A tool holder grips its cutter in a slit spring collet. This part forces the collet into its socket and draws it out again. We need 20,000 a year. Positions are ahead of the holder's nose face.
- Nose: M40 x 1.5 outside thread, running back 16.8 mm; a 47 mm shoulder at -20 mm.
- Collet head: 33 mm across, front cone 30 degrees a side, with a 3.6 mm wide groove behind it. Some heads have a cylindrical rim up to 1 mm wide.
- The head's rear edge stands at 7.2 mm with the collet open, and at 3.6 mm when closed to 32 mm.
- The part must not meet the nose before the collet is closed.
- The collet clicks in by hand and stays in when the part is off the holder.
- Spanner: 50 mm outside, six slots 6 mm wide and 2.5 mm deep, open to the front.
- Torque 136 N m, thrust 21 kN.
- Unbalance below 1 g mm, at 12,000 rpm, in coolant.

The collet's position sets the inside. The 30 degree cone meets a closed 32 mm head 3.3 mm ahead of the lip's rear face, so the lip stays 0.3 mm off the nose. The recess behind the cone is 2.1 mm wide, for heads with a rim.

The lip is 1.3 mm thick. Its 32.5 mm bore sits 1.2 mm off centre, so it reaches 1.45 mm in behind the head on one side and clears it by 0.95 mm on the other. A tilted collet hooks in and clicks through. That offset costs 10.2 g mm; four 2 mm holes in the rear face, 4.7 mm deep, take back 10.0.

It is turned from 42CrMo4 bar, the lip milled through the thread's end. Slots leave 2.25 mm of wall over the thread relief, too thin for a hard case on both sides, so it is hardened through. The relief section carries 21 kN on about 590 mm², or 36 MPa. The slots run out at 40 degrees, short of the holes.

The part in CadQuery (millimetres):

```python
"""Nut. z = 0 is its rear face, not the holder's nose face, and z runs forward, towards the cutter."""

from math import cos, radians, sin, tan
import cadquery as cq

EDGE = 0.5  # chamfer on edges that a hand meets
ROOT_R = 0.5  # radius in loaded inside corners, against cracks in the quench
RELIEF_W, RELIEF_CLEAR = 3.15, 0.5  # thread reliefs: width, and room on an inside thread's diameter
NOSE_D = 40
NUT_D, NUT_L, NUT_CHAMFER = 50, 26, 1
FACE_D, BEVEL_ANGLE, BEVEL_BLEND = 41, 40, 1
BEVEL_Z = NUT_L - (NUT_D - FACE_D) / 2 * tan(radians(BEVEL_ANGLE))
SLOTS, SLOT_W, SLOT_FLOOR = 6, 6, 22.5  # for the ER32 spanner
SLOT_END, SLOT_RAMP = 13, 40  # where a slot's floor ends, and the slope at which it runs out
MOUTH_D, MOUTH_LAND, CONE_ANGLE = 27.5, 0.4, 30  # the cone presses on the collet's head
LIP_D, LIP_Z, LIP_T = 32.5, 18.4, 1.3  # extractor lip; the collet's 33 mm head clicks through it, and it stands free in the 3.6 mm groove
LIP_OFFSET = 1.2  # off centre, so that a tilted collet hooks in
RECESS_D, RECESS_W = 35.5, 2.1  # room for a rim up to 1.1 mm wide on the seated collet's head
NUT_HOLES, NUT_HOLE_STEP = 4, 15  # holes in the rear face that offset the weight of the lip's broad side
NUT_HOLE_D, NUT_HOLE_DEPTH, NUT_HOLE_R = 2, 4.7, 22.5
NUT_HOLE_START = 180 - (NUT_HOLES - 1) * NUT_HOLE_STEP / 2
CONE_Z = LIP_Z + LIP_T + RECESS_W
CONE_D = MOUTH_D + 2 * (NUT_L - MOUTH_LAND - CONE_Z) * tan(radians(CONE_ANGLE))


def slot(width, reach, ramp=90):
    """The room of a round-ended slot along z. Its floor, x = 0, reaches so far each way, and its rear end rises at the ramp's angle."""
    floor = cq.Workplane("YZ").slot2D(2 * reach, width, 90).val()
    rise = cq.Vector(sin(radians(ramp)), 0, -cos(radians(ramp))) * width
    room = cq.Workplane(obj=cq.Solid.extrudeLinear(floor, [], rise))
    return room.edges("<X").fillet(ROOT_R)


def corner(d, z):
    """The corner of a half section at diameter d and height z."""
    return cq.selectors.NearestToPointSelector((d / 2, z, 0))


# Ring with bevel, cone, recess, lip, relief and thread
relief_r = (NOSE_D + RELIEF_CLEAR) / 2
points = [
    (NOSE_D / 2 + EDGE, 0), (NUT_D / 2 - NUT_CHAMFER, 0), (NUT_D / 2, NUT_CHAMFER),
    (NUT_D / 2, BEVEL_Z), (FACE_D / 2, NUT_L),
    (MOUTH_D / 2, NUT_L), (MOUTH_D / 2, NUT_L - MOUTH_LAND), (CONE_D / 2, CONE_Z),
    (RECESS_D / 2, CONE_Z), (RECESS_D / 2, LIP_Z + LIP_T), (MOUTH_D / 2, LIP_Z + LIP_T),
    (MOUTH_D / 2, LIP_Z), (relief_r, LIP_Z), (relief_r, LIP_Z - RELIEF_W),
    (NOSE_D / 2, LIP_Z - RELIEF_W), (NOSE_D / 2, EDGE),
]
ring = cq.Sketch().polygon(points + points[:1])
ring = ring.vertices(corner(NUT_D, BEVEL_Z)).fillet(BEVEL_BLEND)
for d, z in (2 * relief_r, LIP_Z), (RECESS_D, LIP_Z + LIP_T), (RECESS_D, CONE_Z):
    ring = ring.reset().vertices(corner(d, z)).fillet(ROOT_R)
nut = cq.Workplane("XZ").placeSketch(ring.reset()).revolve(360, (0, 0, 0), (0, 1, 0))

# Eccentric bore of the lip
nut = nut.cut(
    cq.Workplane("XY", origin=(LIP_OFFSET, 0, LIP_Z)).circle(LIP_D / 2).extrude(LIP_T + ROOT_R)
)

# Holes that balance it
nut = nut.cut(
    cq.Workplane("XY")
    .polarArray(NUT_HOLE_R, NUT_HOLE_START, NUT_HOLE_STEP, NUT_HOLES, fill=False)
    .circle(NUT_HOLE_D / 2)
    .extrude(NUT_HOLE_DEPTH)
)

# Spanner slots, open to the front
room = slot(SLOT_W, NUT_L - SLOT_END, SLOT_RAMP).val()
nut = nut.cut(
    cq.Workplane("XY", origin=(0, 0, NUT_L))
    .polarArray(SLOT_FLOOR, 0, 360, SLOTS)
    .eachpoint(lambda loc: room.moved(loc), True)
)

result = nut
```
